- A spring cylinder helps to hold up a robot's lower arm. This part is pulled by the rod and squeezes the springs.
- Three nested coil springs press on one face of it. Outside and inside diameters are 300/244, 236/192 and 184/150 mm.
- The rod is 50 mm thick and comes through the middle of the springs. Its end has an M16 thread, 42 mm deep.
- The cylinder's bore is 310 mm. The rod is guided elsewhere, so the piston need not touch the bore.
- With the springs at their longest, the cylinder's end plate is 25.9 mm behind the face that the springs press on.
- Load: 10 kN rising to 38 kN over a stroke of 242 mm, at every swing of the arm.
- The inside is greased and closed. Yearly need: 1,500.

The rod pulls at the centre and the springs push farther out, so the piston is a disc in bending. I cast it in ductile iron, 300 mm across, which leaves 5 mm to the bore. It is 14 mm thick at the rim and grows to 17 mm near the hub, where the bending is greatest.

A hub rises 24 mm among the springs, and the rod's end sits 10 mm deep in it. One M16 screw from behind holds the rod and carries the whole pull: 38,000 N / 157 mm² = 240 MPa, which a 12.9 screw bears easily at rest. But the pull swings by 28 kN, which is ±89 MPa in a loose screw, and its thread endures only about ±45 MPa. So it must be tightened to 250 N m: 250 N m / (0.2 × 0.016 m) = 78 kN, twice the pull. The joint then stays shut, and only about a fifth of the swing, ±18 MPa, reaches the thread. Its head is sunk level with the back, 18 mm behind the spring face, so about 8 mm stay free before the end plate.

A cast ring, 12 mm high and 146 mm across at its foot, centres the inner spring. The other two nest round it with 4 mm between coils. Four 8 mm holes go through the disc. Only the back of the hub, the screw's recess and the rod seat are milled.

The model, in build123d:

```python
"""Piston."""

import math
from typing import NamedTuple
from build123d import *

PITCH = {3: 0.5, 4: 0.7, 5: 0.8, 6: 1, 8: 1.25, 10: 1.5, 12: 1.75, 16: 2, 20: 2.5, 24: 3}
TAP_DRILL = {3: 2.5, 4: 3.3, 5: 4.2, 6: 5, 8: 6.8, 10: 8.5, 12: 10.2, 16: 14, 20: 17.5, 24: 21}
CLEARANCE = {3: 3.4, 4: 4.5, 5: 5.5, 6: 6.6, 8: 9, 10: 11, 12: 13.5, 16: 17.5, 20: 22}
LEAD_IN = 0.8
SLIP = 0.06  # the rod's play in its seat, on the diameter
CUT = Mode.SUBTRACT
CENTRE = (0, 0)


def spot(axis, across, level):
    u, v = across
    return Vector({"X": (level, u, v), "Y": (u, level, v), "Z": (u, v, level)}[axis])


def polar(radius, angle, about=CENTRE):
    return about[0] + radius * math.cos(math.radians(angle)), about[1] + radius * math.sin(math.radians(angle))


def ring_of(count, circle, first=0, about=CENTRE):
    return tuple(polar(circle / 2, first + 360 * k / count, about) for k in range(count))


def facing(at, z, x=None):
    """The place of a piece whose own z points along z."""
    return Plane(at, x_dir=x or ((0, 1, 0) if abs(Vector(z).X) > 0.9 else (1, 0, 0)), z_dir=z).location


class Drilling(NamedTuple):
    """A drilled hole; tapped to the depth of its thread, or reamed."""
    at: Vector
    along: Vector
    d: float
    depth: float
    tap: float = 0
    thread: float = 0
    pitch: float = 0
    reamed: bool = False


def hole(axis, across, mouth, floor, d, reamed=False):
    return Drilling(spot(axis, across, mouth), spot(axis, CENTRE, floor - mouth).normalized(), d, abs(floor - mouth), reamed=reamed)


def tapped_hole(axis, across, mouth, floor, m, fine=0):
    pitch, plain = fine or PITCH[m], hole(axis, across, mouth, floor, m - fine if fine else TAP_DRILL[m])
    return plain._replace(depth=plain.depth + 2 * pitch, tap=m, thread=plain.depth, pitch=pitch)


class Screws(NamedTuple):
    """A pattern of screws: their heads bear at the level of seat, and their threads begin at joint."""
    axis: str
    points: tuple
    seat: float
    joint: float
    m: int
    length: int

    @property
    def way(self):
        return math.copysign(1, self.joint - self.seat)

    @property
    def places(self):
        return [facing(spot(self.axis, p, self.seat), spot(self.axis, CENTRE, -self.way)) for p in self.points]

    def clear(self, d=0):
        return [hole(self.axis, p, self.seat, self.joint, d or CLEARANCE[self.m]) for p in self.points]

    def tapped(self, through=0):
        depth = (through or self.length - abs(self.joint - self.seat)) + 2 * PITCH[self.m]
        return [tapped_hole(self.axis, p, self.joint, self.joint + self.way * depth, self.m) for p in self.points]

    def counterbores(self, mouth, d):
        return [Seat(self.axis, p, mouth, self.seat, d, 0, False) for p in self.points]


class Seat(NamedTuple):
    """A milled or ground bore with a flat floor and a lead-in; cored in a casting, or cut from the solid."""
    axis: str
    at: tuple
    mouth: float
    floor: float
    d: float
    lead: float = LEAD_IN
    cored: bool = True


ROD_D = 50
PISTON_R, PISTON_THICKNESS, PISTON_HUB, ROD_SEAT = 150, 18, 24, 14
PISTON_SCREW = Screws("Z", (CENTRE,), -2, ROD_SEAT, 16, 50)
SPRING_PILOT = (63, 73)  # radii of the ring that centres the inner spring
PISTON_VENTS = ring_of(4, 110)
PISTON_HOLES = [*PISTON_SCREW.clear(), *(hole("Z", p, 2, -PISTON_THICKNESS, 8) for p in PISTON_VENTS)]
PISTON_SEATS = [Seat("Z", CENTRE, PISTON_HUB, ROD_SEAT, ROD_D + SLIP), *PISTON_SCREW.counterbores(-PISTON_THICKNESS, 26)]


def outline(corners):
    """A face through corners (u, v), or (u, v, radius) where one is rounded."""
    points, turns = [Vector(c[0], c[1]) for c in corners], []
    for k, (corner, p) in enumerate(zip(corners, points)):
        if len(corner) < 3:
            turns.append((p,))
            continue
        back, on = (points[k - 1] - p).normalized(), (points[(k + 1) % len(points)] - p).normalized()
        half, r = math.radians(back.get_angle(on)) / 2, corner[2]
        turns.append((p + back * (r / math.tan(half)), p + (back + on).normalized() * (r / math.sin(half) - r), p + on * (r / math.tan(half))))
    edges = []
    for turn, following in zip(turns, (*turns[1:], turns[0])):
        if len(turn) == 3:
            edges.append(Edge.make_three_point_arc(*turn))
        if (turn[-1] - following[0]).length > 1e-6:
            edges.append(Edge.make_line(turn[-1], following[0]))
    return Face(Wire(edges))


def laid(face, axis, level):
    return Pos(spot(axis, CENTRE, level)) * {"X": Plane.YZ, "Y": Plane.XZ, "Z": Plane.XY}[axis].location * face


def turned(profile, axis="Z", at=CENTRE, mode=Mode.ADD, place=Location()):
    """Revolves a profile of (radius, level)."""
    on = place * facing(spot(axis, at, 0), spot(axis, CENTRE, 1))
    revolve(on * laid(outline(profile), "Y", 0), on.z_axis, mode=mode)


def cutter(profile, at, along):
    return facing(at, along) * Solid.revolve(laid(outline(profile), "Y", 0), 360, Axis.Z)


def drilled(holes):
    tools = []
    for h in holes:
        mouth = ((h.tap / 2, 0), (h.tap / 2, h.thread), (h.d / 2, h.thread)) if h.tap else ((h.d / 2, 0),)
        tools.append(cutter(((0, 0), *mouth, (h.d / 2, h.depth), (0, h.depth + 0.3 * h.d)), h.at, h.along))
    add(tools, mode=CUT)


def seat_tools(seats, stock=0):
    """The room of each seat; with stock, as it is cored."""
    tools = []
    for s in seats:
        r, depth, over = s.d / 2 - stock, abs(s.floor - s.mouth) - stock, stock + 0.2
        if s.cored or not stock:
            mouth = ((0, -over), (r + s.lead + over, -over), (r, s.lead)) if s.lead and stock < s.lead else ((0, -over), (r, -over))
            tools.append(cutter((*mouth, (r, depth), (0, depth)), spot(s.axis, s.at, s.mouth), spot(s.axis, CENTRE, s.floor - s.mouth)))
    return tools


def bored(seats):
    if seats:
        add(seat_tools(seats), mode=CUT)


def spring_pilot(seat, height):
    inner, outer = SPRING_PILOT
    return (inner, seat), (inner + 2, seat + height), (outer - 2, seat + height), (outer, seat)


def piston_casting(stock=0):
    with BuildPart() as piston:
        turned(((0, -PISTON_THICKNESS - stock), (40, -PISTON_THICKNESS - stock), (40, -PISTON_THICKNESS + 1), (PISTON_R - 1, -14), (PISTON_R, 0),
                *spring_pilot(0, 12)[::-1], (42, 2, 4), (40, PISTON_HUB), (0, PISTON_HUB)))
    return piston.part


casting = piston_casting()
seats = PISTON_SEATS
holes = PISTON_HOLES

with BuildPart() as piece:
    add(casting)
    bored(seats)
    drilled(holes)

result = piece.part
```
